A rotary switch under oil joins neighbouring contacts, two at a time, to set a transformer's ratio. It needs a carrier for its six fixed contacts.

From the shaft's axis: the contacts sit on a 36 mm radius at 0, -36, -72, -108, -144 and -180°. Each has a 14 mm head on one side and an M6 shank, 22 mm long, that passes through. On the far side it must take a washer (1.6), a thin nut (3), a cable lug (1.2), two more washers (3.2) and a full nut (5.2). Three posts, 12 mm across at their ends, stand on a 54 mm radius at 30, 150 and 270°, for 4.8 mm tapping screws. The shaft, 11.9 mm across, needs its inner end steadied.

Neighbouring contacts can differ by 1,320 V. The moving bridge presses with 26 N. 400 a year.

The forces are small; insulation and true positions matter. Phenolic laminate stays stiff in hot oil, and a flat disc of it can be drilled and milled all round in one set-up, so the contacts sit true to the shaft. At 400 a year it needs no mould.

The hardware on each shank takes 14.2 mm of its 22. A plate of 6 mm fits and leaves nearly 2 mm of thread showing.

Contacts 36° apart on that radius are 22.2 mm from centre to centre, so their heads have 8.2 mm of oil between them for 1,320 V.

The middle hole is 12.2 mm and serves as the shaft's inner bearing, which is enough for a switch turned by hand. Contact holes are 6.2 and screw holes 5.5. The outside is 124 mm: it covers the posts' ends by 2 mm and leaves 5 mm of laminate outside each screw hole.

The model, in FreeCAD:

```python
"""Tap contact plate."""

import math
import FreeCAD as App
import Part
from FreeCAD import Vector


def sin(degrees):
    return math.sin(math.radians(degrees))


def cos(degrees):
    return math.cos(math.radians(degrees))


TAPS = 5
TAP_STEP = 36
SWITCH_D = 124
POST_R = 54
POST_ANGLES = (30, 150, 270)
TAP_BOARD_T = 6
POST_HOLE = 5.5
SHAFT_GUIDE = 12.2
CONTACT_R = 36
CONTACT_HOLE = 6.2
CONTACT_ANGLES = [-k * TAP_STEP for k in range(TAPS + 1)]


def polar(radius, angle, z=0):
    return Vector(radius * cos(angle), radius * sin(angle), z)


def hole(diameter, position):
    return Part.makeCylinder(diameter / 2, TAP_BOARD_T + 2, position)


bottom = -TAP_BOARD_T - 1
board = Part.makeCylinder(SWITCH_D / 2, TAP_BOARD_T, Vector(0, 0, -TAP_BOARD_T))
holes = [hole(SHAFT_GUIDE, Vector(0, 0, bottom))]
holes += [hole(CONTACT_HOLE, polar(CONTACT_R, angle, bottom)) for angle in CONTACT_ANGLES]
holes += [hole(POST_HOLE, polar(POST_R, angle, bottom)) for angle in POST_ANGLES]

result = board.cut(holes)
Part.show(result)
```
